- Front of a reel bin, above its waste drawer. It closes the gap, ties the two side walls together, and lets the operator look in at each feeder slot.
- Datum: bin's front face y 0, with y inward; floor z 0.
- Side walls: sheet steel, inner faces 304.2 apart, up to z 265 on the left and 330 on the right at the front; joined for good.
- Drawer: comes out to the front, top edge at z 194.
- Feeder slots: 13, at 21 pitch about the middle.
- Reels: 380 across, centre at y 204, z 400.
- Load: a hand leaning on the top edge, 100 N.
- 600 a year.

A single strip of 1.9 steel, laser cut and folded once, is welded between the side walls and coated with the bin. It reaches from z 197, 3 above the drawer, to z 265, level with the lower wall.

Thirteen slots, 5 by 24, give the view, but they weaken the strip. A hand's 100 N at mid-span bends it with 100 x 304/4 = 7.6 N m. Flat, with 44 of its height left at a slot, it would see nearly 290 MPa. So the top is folded inward by 34. The flange has notches at the same pitch, which start 12 behind the front. Even at a notch, slot and flange together leave a section modulus of about 75 mm³, and the stress is about 100 MPa.

The flange's rear edge stays 27 clear of a full reel.

The model, in CadQuery:

```python
"""Comb. The bin's front face, y 0 in the brief, lies at y = -1399 here; z counts from the floor in both."""

import cadquery as cq

T = 1.9
SLOT_PITCH = 21
BANK_SLOTS = 13
BIN_W = 308
BIN_Y = -1399
BIN_Z = (57, 265)
BIN_FLOOR = 86
DRAWER_H = 108

top = BIN_Z[1]
bottom = BIN_FLOOR + DRAWER_H + 3
width = BIN_W - 2 * T

# Folded sheet, with an inside bend radius of T
comb = (
    cq.Workplane("YZ", origin=(-width / 2, 0, 0))
    .polyline(
        [
            (BIN_Y, bottom),
            (BIN_Y, top),
            (BIN_Y + 34, top),
            (BIN_Y + 34, top - T),
            (BIN_Y + T, top - T),
            (BIN_Y + T, bottom),
        ]
    )
    .close()
    .extrude(width)
)
comb = comb.edges("|X and <Y and >Z").fillet(2 * T)
comb = comb.edges(cq.selectors.NearestToPointSelector((0, BIN_Y + T, top - T))).fillet(T)

# Slots in the upright
upright_slots = (
    cq.Workplane("XZ", origin=(0, BIN_Y, top - 30))
    .rarray(SLOT_PITCH, 1, BANK_SLOTS, 1)
    .rect(5, 24)
    .extrude(-T)
    .edges("|Y")
    .fillet(2)
)

# Slots in the flange, open at its free edge
flange_slots = (
    cq.Workplane("XY", origin=(0, BIN_Y + 26, top - T))
    .rarray(SLOT_PITCH, 1, BANK_SLOTS, 1)
    .rect(5, 28)
    .extrude(T)
    .edges("|Z")
    .fillet(2)
)

result = comb.cut(upright_slots).cut(flange_slots)
```
